A 9.525 mm inverted-tooth chain to ASME B29.2 drives this 27-tooth sprocket, which passes 75 N m through four of eight rubber blocks to a coupling inside it and turns up to 5° on that coupling; the chain needs 18 mm of full tooth width. Heights run up from the sprocket's lower face: the coupling offers a 59.9 mm pilot up to 5 mm, a tapering hub of 19 mm radius there and 16.5 mm at a shoulder at 34 mm, a 27.95 mm journal above, and a circlip at 41.2 mm. Four coupling vanes, 9 mm thick at the foot with 5° draft, stand from 5 to 30.5 mm and reach 27.4 mm radius, with a block 27.5 mm high on each side of every vane; starter peaks load the unit the other way with 100 N m, in engine oil, and 20,000 are made a year.

The blocks need a closed room and the chain needs hard teeth, so this is a deep cup forged in 16MnCr5 with its own four vanes, then turned, hobbed, carburised and ground.

The vanes hang 25.5 mm from a ceiling at 33 mm and clear the coupling's floor by 2.5 mm. Their 5° draft runs opposite to that of the coupling's vanes, so at any one radius the gap for each block is equally wide at every height.

The chain pulls 75 / 0.041 = 1.83 kN, and 100 / 0.041 = 2.44 kN at the starter's peaks. A 60 mm bore at the mouth and a 28 mm bore from 34 to 41 mm carry it, with the middle of the teeth between them, so the cup does not tip. The circlip leaves at least 0.2 mm of float.

The teeth are 23 mm wide, 20 mm of it at full height. The cup above them is 67.5 mm across, below the 69 mm roots, so the hob runs out freely. The wall between roots and mouth is 4.5 mm.

The part in CadQuery (millimetres):

```python
"""Sprocket."""

import cadquery as cq
from math import acos, cos, degrees, hypot, pi, radians, sin, tan

EDGE = 0.5                                          # chamfers and inside corners of turned faces
DRAFT, TIP_R, WALL_R, ROOT_R = 5, 1.5, 2.5, 2       # forged faces
PILOT_D = 60
FLOOR_H = 19
SHOULDER_D, SHOULDER_H = 33, 48                     # carries the sprocket's top; this height and FLOOR_H count from 14 mm below the sprocket
HUB_D = 28
SPROCKET_TEETH = dict(module=3, teeth=27, pressure_angle=25, shift=-0.75, backlash=0.68)
SPROCKET_D, SPROCKET_W, SPROCKET_ROOT_R = 79.5, 23, 2
TOOTH_BEVEL_W, TOOTH_BEVEL_H = 2.5, 1.5
CUP_D, CUP_H, CUP_TOP_D, CUP_CHAMFER_H, CUP_FILLET = 67.5, 40.5, 60, 4.5, 0.6
PAD_D, PAD_H = 38.5, 0.5
MOUTH_H, POCKET_D, POCKET_H = 6.5, 58, 33
SEAT_D = 36
SEAT_H = 34
VANE_N, VANE_T, VANE_H, VANE_R, VANE_CLEAR = 4, 9, 25.5, 2, 1.2
CHAMBER_H = SHOULDER_H - SEAT_H + POCKET_H - FLOOR_H
SLOPE = tan(radians(DRAFT))
HUB_FOOT_R = SHOULDER_D / 2 + (SHOULDER_H - FLOOR_H) * SLOPE


def polar(r, angle):
    return r * cos(radians(angle)), r * sin(radians(angle))


def rims(piece, *places):
    """The circular edges at each (diameter, height)."""
    return piece.edges("%CIRCLE").filter(
        lambda e: any(abs(2 * e.radius() - d) < 1e-3 and abs(e.Center().z - z) < 1e-3 for d, z in places))


def flank(r, module, teeth, pressure_angle, shift, backlash):
    """Half the angle, in degrees, that an involute tooth takes up at radius r."""
    alpha, pitch_r = radians(pressure_angle), module * teeth / 2
    thickness = module * (pi / 2 + 2 * shift * tan(alpha)) - backlash
    phi = acos(min(pitch_r * cos(alpha) / r, 1))
    return degrees(thickness / (2 * pitch_r) + tan(alpha) - alpha - tan(phi) + phi)


def spaces(count, side, root_r, width):
    """A ring of tooth spaces with a tooth on +X; side holds three points of one flank, from the inside outward."""
    inner, middle, outer = side
    space = (
        cq.Workplane()
        .moveTo(*inner)
        .threePointArc(middle, outer)
        .lineTo(outer[0], -outer[1])
        .threePointArc((middle[0], -middle[1]), (inner[0], -inner[1]))
        .close()
        .extrude(width)
        .edges("|Z").edges("<X").fillet(root_r)
        .val()
    )
    return cq.Workplane().polarArray(0, 180 / count, 360, count).eachpoint(lambda loc: space.moved(loc))


def hobbed(form, tip_d, root_r, width):
    """The spaces of a hobbed wheel."""
    low, high = form["module"] * (form["teeth"] / 2 + form["shift"] - 1.25), tip_d / 2 + EDGE
    side = [polar(r, 180 / form["teeth"] - flank(r, **form)) for r in (low, low + 0.6 * (high - low), high)]
    return spaces(form["teeth"], side, root_r, width)


def vanes(inner_r, outer_r):
    """A ring of forged vanes that stand on z = 0, between the X and Y axes."""
    return (
        cq.Workplane()
        .polarArray((inner_r + outer_r) / 2, 180 / VANE_N, 360, VANE_N)
        .rect(outer_r - inner_r, VANE_T)
        .extrude(VANE_H, taper=DRAFT)
        .edges().filter(lambda e: abs(e.Center().z - VANE_H / 2) < 1).fillet(VANE_R)
        .faces(">Z").edges().fillet(TIP_R)
    )


def vaned_pocket():
    """The room that is forged into the sprocket, round the vanes that hang from its ceiling."""
    ceiling_r, depth = POCKET_D / 2 - POCKET_H * SLOPE, POCKET_H + MOUTH_H

    def joins_wall(edge):
        """Whether the edge is one where a vane meets the conical wall."""
        ends = edge.startPoint(), edge.endPoint()
        return edge.Center().z > EDGE and all(
            p.z < depth - EDGE and abs(hypot(p.x, p.y) - ceiling_r - p.z * SLOPE) < 1e-3 for p in ends)

    return (
        cq.Workplane(obj=cq.Solid.makeCone(ceiling_r, ceiling_r + depth * SLOPE, depth))
        .cut(vanes(HUB_FOOT_R - CHAMBER_H * SLOPE + VANE_CLEAR, ceiling_r + 1.5 * VANE_T))
        .edges().filter(joins_wall).fillet(WALL_R)
        .faces("<Z").edges().fillet(ROOT_R)
        .rotate((0, 0, 0), (0, 0, 1), 180 / VANE_N)
        .rotate((0, 0, 0), (1, 0, 0), 180)
        .translate((0, 0, POCKET_H))
    )


bevel_d, top = SPROCKET_D - 2 * TOOTH_BEVEL_W, CUP_H + PAD_H
corners = [(PILOT_D, 0), (bevel_d, 0), (SPROCKET_D, TOOTH_BEVEL_H), (SPROCKET_D, SPROCKET_W - TOOTH_BEVEL_H),
           (bevel_d, SPROCKET_W), (CUP_D, SPROCKET_W), (CUP_D, CUP_H - CUP_CHAMFER_H),
           (CUP_TOP_D, CUP_H), (PAD_D + 2 * PAD_H, CUP_H), (PAD_D, top), (HUB_D, top), (HUB_D, SEAT_H),
           (SEAT_D, SEAT_H), (SEAT_D, MOUTH_H), (PILOT_D, MOUTH_H)]
sprocket = (
    cq.Workplane("XZ")
    .polyline([(d / 2, z) for d, z in corners])
    .close()
    .revolve(360, (0, 0, 0), (0, 1, 0))
)
sprocket = rims(sprocket, (CUP_D, SPROCKET_W)).fillet(CUP_FILLET)
sprocket = rims(sprocket, (SEAT_D, SEAT_H), (PILOT_D, MOUTH_H)).fillet(EDGE)
sprocket = rims(sprocket, (PILOT_D, 0), (HUB_D, SEAT_H)).chamfer(EDGE)
sprocket = sprocket.cut(vaned_pocket())
sprocket = sprocket.cut(hobbed(SPROCKET_TEETH, SPROCKET_D, SPROCKET_ROOT_R, SPROCKET_W))

result = sprocket
```
